This piece holds one folding arm of a multirotor between two hub plates. Datum: on the lower plate, under the lock screw's axis; x outward, z up.
- The plates are 40 apart. M3 screws come from below at x −18 and 6, and from above at x −18, all at y ±7.
- An M5 lock screw comes down at x 0. A 7 wide clip must be put on it from the side at z 27.
- The arm turns on an M4 bolt across at x 24.5, z 6.5. Its lug with washers is 27 wide and has a radius of 6 about the bolt.
- In flight the arm's flat end rests against this piece at x 18, up to z 40. The arm swings 70 degrees down.
- A 7.5 cable conduit runs through lengthwise at z 20.
- Thrust: 19 N upward, 282 outside the bolt.
- Outdoors. 300 a year, with no money for moulds or dies.

A box tube 40 x 30 with 1.5 walls already gives the plates' spacing, the 27 between its cheeks and a free way for the conduit. So I saw 6063 tube to length and mill the rest, with no tooling.

The upper part ends square at x 18, where the arm rests. Below, the cheeks run on as two ears round the bolt. Thrust makes 19 × 0.282 = 5.4 N m; with the end bearing 33 above the bolt, that is about 160 N there and on the bolt, or 13 MPa in the two ears' holes.

The lug reaches down to z 0.5, into the floor's thickness, so the floor is cut away from x 14 outward. Two slots in each cheek, 14 x 31, save mass, and the outer one lets the clip in. The walls are too thin for threads, so the holes are sized for clinch nuts: 4.2 for M3 and 6.4 for M5.

The model, in CadQuery:

```python
"""Arm bracket."""

import cadquery as cq

CLINCH = {3: (4.2, 6.3, 1.5), 5: (6.4, 8.7, 2)}  # shank, body, height
HUB_GAP = 40
BRACKET_W, BRACKET_WALL, BRACKET_BACK, BRACKET_FACE = 30, 1.5, -25, 18  # box tube 40 x 30 x 1.5
BRACKET_FEET = [(x, s * 7) for x in (-18, 6) for s in (-1, 1)]
BRACKET_HEADS = BRACKET_FEET[:2]
WINDOW_XS, WINDOW_W, WINDOW_H = (-13, 5), 14, 31
BRACKET_NOTCH, BRACKET_FILLET = 14, 3.5
PIVOT_X, PIVOT_Z, PIVOT_HOLE, EAR_R = 24.5, 6.5, 4.1, 6.5
KNOB_THREAD = 5


def bracket_profile():
    ear_top, ear_side = (PIVOT_X, PIVOT_Z + EAR_R), (PIVOT_X + EAR_R, PIVOT_Z)
    return (
        cq.Workplane("XZ")
        .moveTo(*ear_side)
        .lineTo(ear_side[0], 0)
        .lineTo(BRACKET_BACK, 0)
        .lineTo(BRACKET_BACK, HUB_GAP)
        .lineTo(BRACKET_FACE, HUB_GAP)
        .lineTo(BRACKET_FACE, ear_top[1] + BRACKET_FILLET)
        .tangentArcPoint((BRACKET_FILLET, -BRACKET_FILLET))
        .lineTo(*ear_top)
        .tangentArcPoint((EAR_R, -EAR_R))
        .close()
    )


bracket = (
    bracket_profile()
    .pushPoints([(x, HUB_GAP / 2) for x in WINDOW_XS])
    .slot2D(WINDOW_H, WINDOW_W, 90)
    .pushPoints([(PIVOT_X, PIVOT_Z)])
    .circle(PIVOT_HOLE / 2)
    .extrude(BRACKET_W / 2, both=True)
)
bracket = bracket.cut(
    cq.Workplane("XY", origin=(0, 0, HUB_GAP / 2))
    .box(100, BRACKET_W - 2 * BRACKET_WALL, HUB_GAP - 2 * BRACKET_WALL)
)

notch = (
    cq.Workplane("XY", origin=(BRACKET_NOTCH + 20, 0, 0))
    .rect(40, BRACKET_W - 2 * BRACKET_WALL)
    .extrude(BRACKET_WALL)
    .edges("|Z")
    .fillet(BRACKET_FILLET)
)  # room for the arm's lug
feet = cq.Workplane("XY").pushPoints(BRACKET_FEET).circle(CLINCH[3][0] / 2).extrude(BRACKET_WALL)
bracket = bracket.cut(notch).cut(feet)

top = cq.Workplane("XY", origin=(0, 0, HUB_GAP))
knob = top.circle(CLINCH[KNOB_THREAD][0] / 2).extrude(-BRACKET_WALL)
heads = (
    cq.Workplane("XY", origin=(0, 0, HUB_GAP))
    .pushPoints(BRACKET_HEADS)
    .circle(CLINCH[3][0] / 2)
    .extrude(-BRACKET_WALL)
)
bracket = bracket.cut(knob).cut(heads)

result = bracket
```
